- One of two fingers that grip blocks up to 30 mm wide; both work in one plane.
- Datum: the guide link's pivot, an M3 screw. A crank holds the finger at a second M3 pivot, 30 mm away.
- With the jaws shut, the crank's pivot lies 13.7 mm outwards and 26.7 mm back towards the palm, and the gripper's centre plane is 12.8 mm inwards. The tips must meet there.
- With the jaws open, those figures are 12.6, 27.2 and 29.4 mm.
- The tip should reach at least 24 mm beyond the datum.
- On a 30 mm block the stalled servo presses each tip with about 55 N, or one tip alone with about 110 N if only that finger is blocked.
- Both pivots carry a flanged sleeve, 6.8 mm across, on the finger's face.
- Pupils will knock it on the bench.
- 2,000 a year.

A finger in one plane with two pivots is a flat profile, so it is laser-cut from 1.5 mm sheet.

The load picks the material. The jaw is 4.4 mm wide and the tip force acts 25 mm from where it starts: 110 × 25 / 4.84 = about 570 N/mm². Aluminium sheet yields near 195 and soft steel sheet would bend too, so I use C45 steel, hardened, tempered to 40–45 HRC and blackened. It then yields near 1000 N/mm² and also stands knocks; in its usual quenched and tempered state it yields near 490, which is too little.

The jaw leaves the line between the pivots at a knee of 12 degrees. With the linkage shut it then points 15 degrees inwards, which over its 30 mm length brings the tip 7.9 mm in. The teeth stand 5.5 mm inwards of the jaw's axis, which adds 5.3 mm. That makes 13.2 mm, a little over the 12.8 mm needed, so the tips meet at the centre plane, about 27.5 mm beyond the datum. Open, each tip stands 17 mm from the plane, enough for a 30 mm block.

The last 8 mm carry teeth at 2 mm pitch, 0.8 mm deep, for grip. On a flat-sided block only the end tooth bears, as the jaw always leans inwards by 12 degrees or more; the next tooth stands 0.4 mm off. So the row must change: sloped 12 degrees to the jaw, with the end tooth left at 5.5 mm and the first one 7.2 mm inwards of the jaw's axis, all five teeth bear on a 30 mm block, and the tips still meet as above. The upper part is 6.8 mm wide, as wide as the sleeves' flanges, and runs into the jaw with 8 mm radii.

The part in CadQuery (millimetres):

```python
"""Finger. The guide link's pivot is the origin; the jaw points along -y and bites toward -x."""

from math import cos, radians, sin
import cadquery as cq

SHEET = 1.5
M3_HOLE = 3.2
COUPLER = 30
FINGER_KNEE, FINGER_WIDTH, JAW_WIDTH, JAW_LENGTH, JAW_PAD, JAW_REACH, JAW_TOOTH = 12, 6.8, 4.4, 30, 8, 5.5, 2


def polar(r, angle):
    return (r * cos(radians(angle)), r * sin(radians(angle)))


root = JAW_PAD - JAW_LENGTH
teeth = [(-JAW_REACH + 0.8 * (k % 2), root - k * JAW_TOOTH / 2) for k in range(round(2 * JAW_PAD / JAW_TOOTH) + 1)]
top = polar(COUPLER, 90 - FINGER_KNEE)

jaw = (
    cq.Workplane("XY")
    .polyline([(-JAW_WIDTH / 2, 0), (-JAW_WIDTH / 2, root + 3), *teeth, (JAW_WIDTH / 2, -JAW_LENGTH), (JAW_WIDTH / 2, 0)])
    .close()
    .extrude(SHEET)
    .edges("|Z").edges("<Y").edges(">X")
    .fillet(4)
)
link = (
    cq.Workplane("XY")
    .center(top[0] / 2, top[1] / 2)
    .slot2D(COUPLER + FINGER_WIDTH, FINGER_WIDTH, 90 - FINGER_KNEE)
    .extrude(SHEET)
)
neck = cq.selectors.BoxSelector((-JAW_WIDTH, -FINGER_WIDTH / 2, 0), (JAW_WIDTH, -JAW_WIDTH / 2, SHEET))
finger = (
    jaw.union(link)
    .edges("|Z").edges(neck)
    .fillet(8)
    .faces(">Z").workplane(origin=(0, 0, 0))
    .pushPoints([(0, 0), top])
    .hole(M3_HOLE)
)

result = finger
```
